- Carries one line from an RJ45 plug's blade to a circuit board, at up to 1.5 A, for 750 matings.
- Datum: middle of the socket's lower front edge; y rearward, z up; mm.
- Board: z 14.2 to 15.0, plated hole of 0.75 at y 15.6, soldered on top.
- Carrier: grips the contact under the board from y 13.2 back, in a 0.46 groove.
- Comb: slot 0.65 wide, where the free end rests with its underside at y 9.8, z 8.8.
- Plug: enters from the front below z 10.9 and stops at y 7.6; its blade lifts the contact about 0.5 and must meet 1 N or more.
- Room above the port: y from 1.2, z up to 14.8. Neighbouring contacts lie 1.02 to each side.
- Four in each socket: 4,000,000 a year.

The contact must flex a long way for its room, so it is spring-temper phosphor bronze, stamped from strip, bent and gold plated for the matings.

A section 0.5 wide and 0.4 thick leaves 0.52 to the next contact and passes the 0.75 hole, its diagonal being 0.64. From the tail it turns into an 11.0 leg that runs forward and climbs 5°, bends back round y 3, and ends in a 7.5 arm sloping down 16° to the comb. Leg, bend and arm all give, which a short arm alone would not.

Both bends have an inner radius of 1.2, three times the thickness. The arm is formed 7° further down than it rests, so it presses at first touch.

The estimate is 1.2 N at 0.5 lift. With the highest plug blades the return bend comes to about its proof stress of 750 MPa, so first samples must be tested.

CAD program (OpenSCAD, mm):

```openscad
// Short spring contact, drawn as it rests on the comb: its arm slopes 16° here but is formed at 23°.
//
// It is drawn at x 0; the four in the socket stand at x -3.57, -1.53, 0.51 and 2.55.

$fn = 96;

BOARD_Z = 14.2;
BOARD_T = 0.8;
TAIL_OUT = 0.8;
SPRING_W = 0.5;
SPRING_T = 0.4;
SPRING_R = 1.4;
SPRING_NOSE_Y = 3;
SPRING_NOSE_Z = 12.4;
SPRING_RISE = 5;
SPRING_SLOPE = 16;
SPRING_ARM = 7.5;
SHORT_TAIL_Y = 15.6;
BOARD_TOP = BOARD_Z + BOARD_T;

// Height of the middle of a spring's leg, which rises to the nose.
function spring_leg(y) =
    SPRING_NOSE_Z + SPRING_R / cos(SPRING_RISE) - (y - SPRING_NOSE_Y) * tan(SPRING_RISE);

// Straight length of a spring's tail.
function spring_tail(tail_y) =
    BOARD_TOP + TAIL_OUT - spring_leg(tail_y) - SPRING_R * tan((90 + SPRING_RISE) / 2);

// Points of an arc about c, from angle a to angle b.
function arc(c, r, a, b) =
    let (n = ceil($fn * abs(b - a) / 360))
    [for (i = [0:n]) let (t = a + (b - a) * i / n) c + r * [cos(t), sin(t)]];

// One face of the strip, d from its middle, from the tail to the tip of the arm.
function spring_side(tail_y, d) =
    let (
        top = BOARD_TOP + TAIL_OUT,
        heel = [tail_y - SPRING_R, top - spring_tail(tail_y)],
        nose = [SPRING_NOSE_Y, SPRING_NOSE_Z],
        bend = arc(nose, SPRING_R - d, 90 - SPRING_RISE, 270 - SPRING_SLOPE)
    )
    concat(
        [[tail_y + d, top]],
        arc(heel, SPRING_R + d, 0, -90 - SPRING_RISE),
        bend,
        [bend[len(bend) - 1] + SPRING_ARM * [cos(SPRING_SLOPE), -sin(SPRING_SLOPE)]]
    );

function reversed(points) = [for (i = [len(points) - 1:-1:0]) points[i]];

module spring(tail_y) {
    rotate([90, 0, 90])
        linear_extrude(SPRING_W, center = true)
            polygon(concat(
                spring_side(tail_y, SPRING_T / 2),
                reversed(spring_side(tail_y, -SPRING_T / 2))
            ));
}

spring(SHORT_TAIL_Y);
```
